Bought needle valves with G 1/4 male ends have to be fitted to plain 8 mm pipes on a 60 bar nitrogen unit, two in each of five units a year. Take the end that receives the pipe as datum: the pipe reaches 5.5 mm in and is joined permanently. At the other end, 15.5 mm away, the valve seals on a copper ring, 14.2x18x1.5, and its thread reaches to 7 mm from the datum. Tightening takes 25 N m, none of which may pass into the pipe.

The valve's torque has to be held right here, so the adapter is turned from 18 mm hexagon bar and keeps its hexagon over the last 7 mm for a second spanner. The rest is turned round. I use 304, which takes silver brazing.

The pipe's socket is 8.1 mm across and 5.5 mm deep. A 1 mm web with a 4 mm hole gives the pipe a stop and separates it from the thread. The G 1/4 thread begins after a 2 mm undercut and engages for 5.7 mm, a little over four turns. 25 N m pulls with about 9.5 kN, which runs only between the thread and the copper ring. It squeezes the hexagon's wall round the thread, 145 mm², with about 66 MPa, while the copper ring gets about 110 MPa and beds in. The undercut is the thinnest ring: 17.6 mm outside, 13.5 mm inside, or 101 mm². It lies behind the thread and bears only the gas, which at 60 bar loads it with less than 25 MPa. The valve's end stays 0.5 mm clear of the web, so the ring takes all the force.

CAD program (build123d, mm):

```python
"""Valve adapter."""

import math
from collections import namedtuple
from build123d import *

Thread = namedtuple("Thread", "d pitch angle", defaults=[60])
Groove = namedtuple("Groove", "d z width")  # diameter of its floor, lower flank, width
SLIP = 0.1  # the pipe's brazing gap, on the diameter
EDGE, SMALL_EDGE, LEAD_IN = 0.3, 0.2, 0.6
PORT_THREAD = Thread(13.157, 1.337, 55)  # G 1/4, ISO 228, Whitworth form
RUN_OUT = 2
PIPE_D = 8
PIPE_BORE = 4
PIPE_IN = 5.5
ADAPTER_WEB = 1
ADAPTER_AF, ADAPTER_L, ADAPTER_HEX_L = 18, 15.5, 7


def cos(angle):
    return math.cos(math.radians(angle))


def tan(angle):
    return math.tan(math.radians(angle))


def half_section(outside, inside=None, plane=Plane.XZ):
    """Half the section of a turned piece. Corners are (diameter, z) or (diameter, z, chamfer), in rising order."""
    corners = outside + (inside or [(0, outside[0][1]), (0, outside[-1][1])])[::-1]
    with BuildSketch(plane) as section:
        Polygon(*[(d / 2, z) for d, z, *_ in corners], align=None)
        for d, z, *edge in corners:
            if edge:
                chamfer(section.vertices().sort_by_distance((d / 2, z, 0))[0], edge[0])
    return section.sketch


def groove_section(groove, mouth, plane=Plane.XZ):
    """Half the section of a groove, from its floor to the diameter mouth."""
    with BuildSketch(plane) as section:
        with Locations(((groove.d + mouth) / 4, groove.z + groove.width / 2)):
            Rectangle(abs(groove.d - mouth) / 2, groove.width)
    return section.sketch


def hexagon(af, plane=Plane.XY, turn=0):
    with BuildSketch(plane) as section:
        RegularPolygon(af / 2, 6, major_radius=False, rotation=turn)
    return section.sketch


def hex_band(af, z0, z1):
    """Corners that chamfer a hexagon at 30 degrees at both ends."""
    face, over = af - 2 * SMALL_EDGE, af / cos(30) + 2 * SMALL_EDGE
    rise = (over - face) / 2 * tan(30)
    return [(face, z0), (over, z0 + rise), (over, z1 - rise), (face, z1)]


ADAPTER_OUTSIDE = [(ADAPTER_AF - 2 * SMALL_EDGE, 0, LEAD_IN), *hex_band(ADAPTER_AF, ADAPTER_L - ADAPTER_HEX_L, ADAPTER_L)]
ADAPTER_FLOOR = PIPE_IN + ADAPTER_WEB
ADAPTER_INSIDE = [(PIPE_D + SLIP, 0, SMALL_EDGE), (PIPE_D + SLIP, PIPE_IN), (PIPE_BORE, PIPE_IN), (PIPE_BORE, ADAPTER_FLOOR),
                  (PORT_THREAD.d, ADAPTER_FLOOR), (PORT_THREAD.d, ADAPTER_L, SMALL_EDGE)]
ADAPTER_UNDERCUT = Groove(PORT_THREAD.d + EDGE, ADAPTER_FLOOR, RUN_OUT)

with BuildPart() as adapter:
    revolve(half_section(ADAPTER_OUTSIDE, ADAPTER_INSIDE), Axis.Z)
    extrude(hexagon(ADAPTER_AF), ADAPTER_L, mode=Mode.INTERSECT)
    revolve(groove_section(ADAPTER_UNDERCUT, PIPE_D), Axis.Z, mode=Mode.SUBTRACT)

result = adapter.part
```
